A pump and its electric motor need a rigid link that keeps their shafts in line. Datum is the pump's end face on the shaft axis, z towards the motor, y up.

Pump side: a 70 mm hub projects 8 mm; four M8 threads lie on a 104 mm circle at 45 degrees. Motor side, at z 118: 160 mm flange, 110 mm spigot 3.5 mm long, four M8 threads on a 130 mm circle at 45 degrees. A 55 mm coupling turns between z 10 and 88, with set screws at z 25 and 73. They must be reachable, but not by a finger. Oil from a leaking seal must drain.

A support leg needs two M8 threads at x ±22, y −66 in the motor flange. An earth wire needs an M5 thread. A sheet wall at z 91 leaves 45 mm around the axis. The motor weighs 24 kg, centred 150 mm beyond its face; torque is 20 N m. 400 a year.

Alignment comes first, so both ends are turned: a 70.04 mm seat for the hub and a 110 mm seat, 4 mm deep, for the motor's spigot. Between two 12 mm flanges runs a tube of 78 mm outside and 64 mm inside. It leaves 4.5 mm round the coupling and 6 mm to the sheet wall.

One slot, 6 mm wide, is cut through top and bottom. It reaches from z 22 to 76, so a key gets to both set screws from above and oil drains below. Its width keeps fingers out: the coupling turns 11.5 mm below the tube's outside, and ISO 13857 asks for 80 mm behind a 10 mm slot, but only 10 mm behind a 6 mm one. The set screws' 2.5 mm key still passes.

Even with no help from the leg, the motor bends the slotted tube with 24 x 9.81 x 0.246 = 58 N m, about 2.5 MPa. Grey iron carries that easily and casts well on a core. The leg's threads go right through the motor flange, and the earth screw has a bare spot face under the pump flange.

The part in CadQuery (millimetres):

```python
"""Motor bracket."""

from math import radians, tan
import cadquery as cq

STAGE_X = 156
MOTOR_X = 362
STOCK = 2.5
DRAFT = 1
STAGE_L = 130
BOSS_H = 23
HUB_D = 70
HUB_H = 31
BRACKET_L = MOTOR_X - STAGE_X - STAGE_L / 2 - BOSS_H
BRACKET_D, BRACKET_BORE, BRACKET_FLANGE, FLANGE_T, FLANGE_ROOT = 78, 64, 124, 12, 88
MOTOR_FLANGE, MOTOR_CIRCLE, MOTOR_SPIGOT, SPIGOT_SEAT = 160, 130, 110, 4  # IEC 100 B14
BRACKET_FLANGES = (BRACKET_FLANGE, FLANGE_T / 2), (MOTOR_FLANGE, BRACKET_L - FLANGE_T / 2)
HUB_SEAT = (HUB_D + 0.04, HUB_H - BOSS_H + 1)
BRACKET_SLOT, BRACKET_SLOT_ENDS = 6, (25, 73)  # too narrow for a finger to reach the coupling: shows its gap, reaches its set screws, and drains
LEG_AT = [(-22, -66), (22, -66)]


def turned(*corners):
    """A body of revolution from (diameter, z) corners."""
    profile = cq.Workplane("XZ").polyline([(d / 2, z) for d, z in corners]).close()
    return profile.revolve(360, (0, 0, 0), (0, 1, 0))


def ring(bore, d, h, z=0):
    return cq.Workplane("XY", origin=(0, 0, z)).circle(d / 2).circle(bore / 2).extrude(h)


def bracket_casting():
    """Parted along its axis."""
    root = FLANGE_T + STOCK
    casting = (
        cq.Workplane("XY")
        .circle(FLANGE_ROOT / 2 + 2)
        .extrude(BRACKET_L)
        .cut(ring(BRACKET_D, BRACKET_FLANGE, BRACKET_L - 2 * root, root))
        .edges("%CIRCLE")
        .edges(cq.selectors.RadiusNthSelector(0))
        .fillet(5)
    )
    for d, z in BRACKET_FLANGES:
        middle = (FLANGE_T + 2 * STOCK + 2) / 2
        end = middle - d * tan(radians(DRAFT))
        flange = (
            cq.Workplane("YZ", origin=(0, 0, z))
            .polyline([(-d, -end), (0, -middle), (d, -end), (d, end), (0, middle), (-d, end)])
            .close()
            .extrude(d, both=True)
        )
        casting = casting.union(flange)
    return casting


far = BRACKET_L - FLANGE_T
machined = turned(
    (HUB_SEAT[0], 0), (BRACKET_FLANGE, 0), (BRACKET_FLANGE, FLANGE_T), (FLANGE_ROOT, FLANGE_T), (FLANGE_ROOT, far), (MOTOR_FLANGE, far),
    (MOTOR_FLANGE, BRACKET_L), (MOTOR_SPIGOT, BRACKET_L), (MOTOR_SPIGOT, BRACKET_L - SPIGOT_SEAT), (BRACKET_BORE, BRACKET_L - SPIGOT_SEAT),
    (BRACKET_BORE, HUB_SEAT[1]), HUB_SEAT,
)
bracket = bracket_casting().intersect(machined)

slot_length = BRACKET_SLOT_ENDS[1] - BRACKET_SLOT_ENDS[0] + BRACKET_SLOT
bracket = (
    bracket.copyWorkplane(cq.Workplane("XZ"))
    .center(0, sum(BRACKET_SLOT_ENDS) / 2)
    .slot2D(slot_length, BRACKET_SLOT, 90)
    .cutThruAll()
)

# Earth tap, in its spot face
earth = cq.Workplane("XZ", origin=(0, 1 - BRACKET_FLANGE / 2, FLANGE_T / 2))
bracket = bracket.copyWorkplane(earth).circle(18 / 2).cutBlind(5)
bracket = bracket.copyWorkplane(earth).circle(4.2 / 2).cutBlind(-13)
bracket = bracket.copyWorkplane(earth).circle(5 / 2).cutBlind(-10)

# Bracket holes, motor holes and leg taps, each through its flange
motor_face = cq.Workplane("XY", origin=(0, 0, BRACKET_L))
bracket = (
    bracket.copyWorkplane(cq.Workplane("XY"))
    .polarArray(52, 45, 360, 4)
    .circle(9 / 2)
    .cutBlind(FLANGE_T + 1)
)
bracket = (
    bracket.copyWorkplane(motor_face)
    .polarArray(MOTOR_CIRCLE / 2, 45, 360, 4)
    .circle(9 / 2)
    .cutBlind(-(FLANGE_T + 1))
)
bracket = (
    bracket.copyWorkplane(motor_face)
    .pushPoints(LEG_AT)
    .circle(8 / 2)
    .cutBlind(-(FLANGE_T + 3))
)

result = bracket
```
